At each end of a three-cell battery bay, one of these joins the plus pole of one AA cell to the minus pole of its neighbour, carries about 0.5 A, and should press on every pole with at least 1 N. It goes from below into a moulded slot 27.5 mm wide and 0.45 mm deep, closed at the bay's roof, with a 1.2 mm lip over each side; taking that roof as datum, the cells' axes lie 7.5 mm down and 15 mm apart, and the slot backs at the bay's two ends are 55.1 mm apart, each leaning outward by 0.5 degrees on the way down; the door closes the bay 19.7 mm down. Cells are 49.2 to 50.5 mm long, two plastic ribs 6 mm apart guard each plus pole, their faces 3.85 mm from the slot back, and the bay stays dry but sees cells changed by hand; 200,000 a year.

Cell length varies by 1.3 mm, so each pole needs a soft spring in very little depth. I stamp the whole piece from 0.3 mm spring steel and plate it with nickel. Two tongues are lanced from the plate itself, so there is no joint between spring and bridge.

Each tongue is 4 mm wide, which passes between the guard ribs, and about 11.3 mm long to its crest. Its stiffness is 206,000 x 4 x 0.3³ / (4 x 11.3³) = 3.9 N/mm. Left free, it stands 5 degrees further out than fitted, about 0.97 mm, of which the slot's draft takes back 0.06 mm at the crest. A 49.2 mm cell then gets about 1.4 N and a 50.5 mm one about 3.9 N. A cell shoved against the slot's lips bends it 1.7 mm: 6.7 N, and 6 x 6.7 x 11.3 / (4 x 0.3²) = 1,260 MPa at the root, so the strip must be hardened.

The crest is rounded, so a cell slides over it. Two barbs stand out 0.3 mm and bite the slot's sides.

The part in CadQuery (millimetres):

```python
"""Bridge contact. Its back lies on z = 0 with the cells toward +z; x runs up from its lower edge, and the bay's roof is at x = 19.6.
The tongues are drawn as fitted, pressed by a 50.3 mm cell: form them 5 degrees further out."""

import math
import cadquery as cq

CELL_PITCH = 15.0
CONTACT_T = 0.3
CONTACT_REACH = 2.4
CONTACT_W = 12.4
CONTACT_H = 19.5
BARB, BARB_L, BARB_X = 0.3, 2.5, CONTACT_H - 4
TONGUE_W, TONGUE_ROOT, TONGUE_L, TONGUE_TIP, TONGUE_GAP, TONGUE_BACK, CONTACT_BEND_R = 4.0, 1.8, 10.8, 1.2, 0.6, 40.0, 1.2  # a cell meets the slot's lips before the short tip meets the wall
TAG_W = 3.0
TAG_L = 8.0
TAG_HOLE = 1.4


def tongue_path(angle, out=0.0):
    """Line along a contact's tongue, `out` from its middle, as (up, out) points: root, middle of the root bend, start of the straight, its end, the crest, end of the bend, tip."""
    r, a, b = CONTACT_BEND_R + CONTACT_T / 2, math.radians(angle), math.radians(angle - TONGUE_BACK)
    way = lambda t: cq.Vector(math.cos(t), math.sin(t))
    side = lambda t: cq.Vector(-math.sin(t), math.cos(t))
    root_centre = cq.Vector(TONGUE_ROOT, CONTACT_T / 2 + r)
    crest_centre = root_centre - side(a) * (2 * r) + way(a) * TONGUE_L
    root, bend, start = [root_centre + side(t) * (out - r) for t in (0, a / 2, a)]
    end, crest, turned = [crest_centre + side(t) * (out + r) for t in (a, 0, b)]
    tip = turned + way(b) * TONGUE_TIP
    return [(p.x, p.y) for p in (root, bend, start, end, crest, turned, tip)]


TONGUE_ANGLE = min((a / 10 for a in range(50, 300)), key=lambda a: abs(tongue_path(a)[4][1] + CONTACT_T / 2 - CONTACT_REACH))
TONGUE_FLAT = TONGUE_L + TONGUE_TIP + math.radians(TONGUE_ANGLE + TONGUE_BACK) * (CONTACT_BEND_R + CONTACT_T / 2)
cells = 2

half = (CONTACT_W + (cells - 1) * CELL_PITCH) / 2
middles = [(k - (cells - 1) / 2) * CELL_PITCH for k in range(cells)]

barbs = (
    cq.Workplane("XY")
    .polyline([(BARB_X, -half - BARB), (BARB_X + BARB_L, -half), (BARB_X + BARB_L, half), (BARB_X, half + BARB)])
    .close()
    .extrude(CONTACT_T)
)
plate = (
    cq.Workplane("XY")
    .box(CONTACT_H, 2 * half, CONTACT_T, centered=(False, True, False))
    .edges("|Z")
    .fillet(0.6)
    .union(barbs)
)
if cells == 1:
    tag_x = CONTACT_H + TAG_L - TAG_W / 2
    tag_end = cq.Workplane("XY", origin=(tag_x, 0, 0))
    plate = (
        plate.union(cq.Workplane("XY", origin=(tag_x - TAG_L, 0, 0)).box(TAG_L, TAG_W, CONTACT_T, centered=(False, True, False)))
        .union(tag_end.circle(TAG_W / 2).extrude(CONTACT_T))
        .cut(tag_end.circle(TAG_HOLE / 2).extrude(CONTACT_T))
    )

windows = (
    cq.Workplane("XY")
    .pushPoints([(TONGUE_ROOT + (TONGUE_FLAT + TONGUE_GAP) / 2, y) for y in middles])
    .rect(TONGUE_FLAT + TONGUE_GAP, TONGUE_W + 2 * TONGUE_GAP)
    .extrude(CONTACT_T)
)
plate = plate.cut(windows)

root, bend, start, end, crest, turned, tip = tongue_path(TONGUE_ANGLE, CONTACT_T / 2)
root_in, bend_in, start_in, end_in, crest_in, turned_in, tip_in = tongue_path(TONGUE_ANGLE, -CONTACT_T / 2)
for y in middles:
    tongue = (
        cq.Workplane("XZ", origin=(0, y, 0))
        .moveTo(*root)
        .threePointArc(bend, start)
        .lineTo(*end)
        .threePointArc(crest, turned)
        .lineTo(*tip)
        .lineTo(*tip_in)
        .lineTo(*turned_in)
        .threePointArc(crest_in, end_in)
        .lineTo(*start_in)
        .threePointArc(bend_in, root_in)
        .close()
        .extrude(TONGUE_W / 2, both=True)
    )
    plate = plate.union(tongue)

result = plate
```
